The fixed half of a meter jaw carries 200 A from a cable lug to the meter's blade, or to a bypass blade. Datum: middle of the meter blade's tip; x right, y up, z forward.
- Meter blade: 19 (along y) × 2.4, pressed on this part at x −1.2 with 130 N.
- Moving half: 23.4 wide, rocks on a 3 mm rivet along y at x 7.5, z 0.
- Spring clip: 30.2 inside, straddles the jaw; 3.3 slots at x 6, z −10 key it.
- Bypass blade: 20 wide about z −32, swings up to y 0.5 and wedges against x 21.4 with about 100 N.
- Base: seat at z −48; 6 mm dowel at (7, −6), M4 screw from behind at (8, 24.5); its wall at x −9.
- Lug: M6 bolt at (11.1, 44), turned 16° anticlockwise; its lip lies 13.2 right of the bolt.
- At most 3.5 A/mm².
- 40,000 a year.

At 3.5 A/mm², 200 A needs 57 mm² all the way. I make the whole path from lug to jaw in one piece of 3.04 mm copper strip, so there is no joint in it to heat. It is blanked and bent in a progressive die, then tinned.

The leg is 30 mm wide, 91 mm². The neck between the reliefs for the wings is 18.9 × 3.04 = 57.5 mm², which just meets the limit. Inside bends of 2.5 mm, about 0.8 thickness, suit copper.

Two wings, 23.9 mm apart inside, carry the rivet and guide the moving half. Pegs pushed 1.5 mm out of them key the clip. The mouth flares 25° to lead the meter's blade in.

The bypass blade ends at y 0.5, short of most of the upright. A finger 20 mm deep from front to back therefore reaches down past it and flares 20° at its end; its 61 mm² carries 3.3 A/mm².

A collar gives the M4 screw 4.5 mm of thread. The tongue's straight edge meets the lug's lip.

CAD program (CadQuery, mm):

```python
"""Outer contact RH. Origin and axes are the brief's; heights are along z, forward."""

import math

import cadquery as cq

SIDES = (-1, 1)
COLLAR_H = 1.5  # tapped collars
BLADE_T = 2.4
INNER = 11.1  # the lug's bolt, right of the meter blade's middle
PIVOT_X = 7.5
PIVOT_HOLE = 3.1
CU, CU_R = 3.04, 2.5  # copper strip, inside bend radius: 57 mm2 or more all the way, for 200 A
JAW_W = 30  # a flat for the whole blade between the wings' bends
WING_TOP, MOUTH = 16.5, 18  # both contacts flare from the mouth up
WING_X, WING_LOW, FOOT = 11.5, -15, -45  # heights
PEG_AT, PEG_D, PEG_H = (6, -10), 3, 1.5  # keys the clip
UPRIGHT_X, UPRIGHT_TOP, UPRIGHT_END, FLARE = 21.4, -21, 22, 20  # bypass contact, heights
FOOT_SCREW_AT, FOOT_SCREW, WAIST_X = (8, 24.5), 4, -4.2
DOWEL_AT, DOWEL_D = (7, -6), 6  # moulded on the base, it holds the jaw on the meter's pattern
LUG_AT, LUG_ANGLE, TONGUE = (INNER, 44), 16, 26
LUG_W = 36
LUG_L = 26


def polar(length, angle):
    return cq.Vector(length * math.cos(math.radians(angle)), length * math.sin(math.radians(angle)))


def rounded(*corners):
    """Outline through corners (x, y), or (x, y, radius) where it is round."""
    points = [corner[:2] for corner in corners]
    outline = cq.Sketch().polygon(points + points[:1])
    for x, y, radius in (corner for corner in corners if len(corner) == 3):
        outline = outline.reset().vertices(cq.NearestToPointSelector((x, y, 0))).fillet(radius)
    return outline.reset()


def bent(corners, t=CU, r=CU_R):
    """Section of a strip that is bent at the corners of its middle line, to one inside radius."""
    points = [cq.Vector(corner) for corner in corners]
    runs = [(b - a).normalized() for a, b in zip(points, points[1:])]
    left, right = [], []
    for i, point in enumerate(points):
        before, after = runs[max(i - 1, 0)], runs[min(i, len(runs) - 1)]
        turn = before.cross(after).z
        for side, edge in ((1, left), (-1, right)):
            shift = (before + after) * (side * t / 2 / (1 + before.dot(after)))
            corner = (point.x - shift.y, point.y + shift.x)
            if 0 < i < len(points) - 1:
                corner += (r if side * turn > 0 else r + t,)
            edge.append(corner)
    return rounded(*left, *reversed(right))


def foot_outline(angle):
    """The flat foot of a fixed contact, with the tongue for its lug."""
    side, end, wide = TONGUE / 2, LUG_L / 2, LUG_W / 2 - 2
    a, b, c, d = [(cq.Vector(LUG_AT) + polar(x, angle) + polar(y, angle + 90)).toTuple()[:2]
                  for x, y in ((side, -end), (side, end), (-wide, end), (-wide, -5))]
    root, edge, half = -2, UPRIGHT_X - CU_R, JAW_W / 2
    return rounded((root, -half), (15.5, -half, 2), (15.5, 0, 1.5), (edge, 0), (edge, UPRIGHT_END + 3.5, 1.5), (*a, 2), (*b, 2), (*c, 2),
                   (*d, 5), (WAIST_X, FOOT_SCREW_AT[1], 3), (-8, half + CU + 3, 1.5), (-8, half + CU, 1.5), (root, half + CU, 1.5))


web, half, foot, upright = -(BLADE_T + CU) / 2, JAW_W / 2, FOOT - CU / 2, UPRIGHT_X + CU / 2
neck = half - CU - CU_R

# web and wings
contact = (
    cq.Workplane("XY", origin=(0, 0, WING_LOW))
    .placeSketch(bent([(WING_X, CU / 2 - half), (web, CU / 2 - half), (web, half - CU / 2), (WING_X, half - CU / 2)]))
    .extrude(WING_TOP - WING_LOW)
)
wing = (
    rounded((-5, WING_LOW), (WING_X, WING_LOW, 1.5), (WING_X, 6, 3), (6, WING_TOP, 2), (-5, WING_TOP))
    .push([(PIVOT_X, 0)])
    .circle(PIVOT_HOLE / 2, mode="s")
    .reset()
)
contact = contact.intersect(cq.Workplane("XZ").placeSketch(wing).extrude(half, both=True))

for s in SIDES:
    peg = cq.Workplane("XZ", origin=(PEG_AT[0], s * half, PEG_AT[1])).circle(PEG_D / 2).extrude(-s * PEG_H)
    contact = contact.union(peg).cut(peg.translate((0, -s * CU, 0)))

# lead-in for the meter's blade
lead_in = (
    cq.Workplane("XZ")
    .placeSketch(bent([(web, WING_TOP), (web, MOUTH), cq.Vector(web, MOUTH) + polar(4, 115)]))
    .extrude(neck, both=True)
)
contact = contact.union(lead_in)
contact = contact.union(cq.Workplane("XY", origin=(web, 0, WING_LOW - CU / 2)).box(CU, 2 * neck, CU))

# leg
leg = (
    cq.Workplane("XZ")
    .placeSketch(bent([(web, WING_LOW - CU), (web, WING_LOW - 7), (-6.9, foot), (0, foot)]))
    .extrude(half, both=True)
)
contact = contact.union(leg)

sole = (
    foot_outline(LUG_ANGLE)
    .push([LUG_AT])
    .circle(3.3, mode="s")
    .reset()
    .push([DOWEL_AT])
    .circle(DOWEL_D / 2 + 0.1, mode="s")
    .reset()
)
contact = contact.union(cq.Workplane("XY", origin=(0, 0, FOOT)).placeSketch(sole).extrude(-CU))

screw = cq.Workplane("XY", origin=(*FOOT_SCREW_AT, FOOT))
contact = contact.union(screw.circle((FOOT_SCREW + CU) / 2).extrude(COLLAR_H))
contact = contact.cut(screw.circle(FOOT_SCREW / 2).extrude(COLLAR_H + CU, both=True))

# upright for the bypass blade
bypass = (
    cq.Workplane("XZ")
    .placeSketch(bent([(15, foot), (upright, foot), (upright, UPRIGHT_TOP)]))
    .extrude(-UPRIGHT_END)
)
contact = contact.union(bypass)

# its free end, flared to lead the blade in
knee = cq.Vector(upright, -8.5)
flare = (
    cq.Workplane("XY", origin=(0, 0, UPRIGHT_TOP))
    .placeSketch(bent([(upright, 5), knee, knee + polar(5, FLARE - 90)]))
    .extrude(FOOT + 4 - UPRIGHT_TOP)
)
result = contact.union(flare)
```
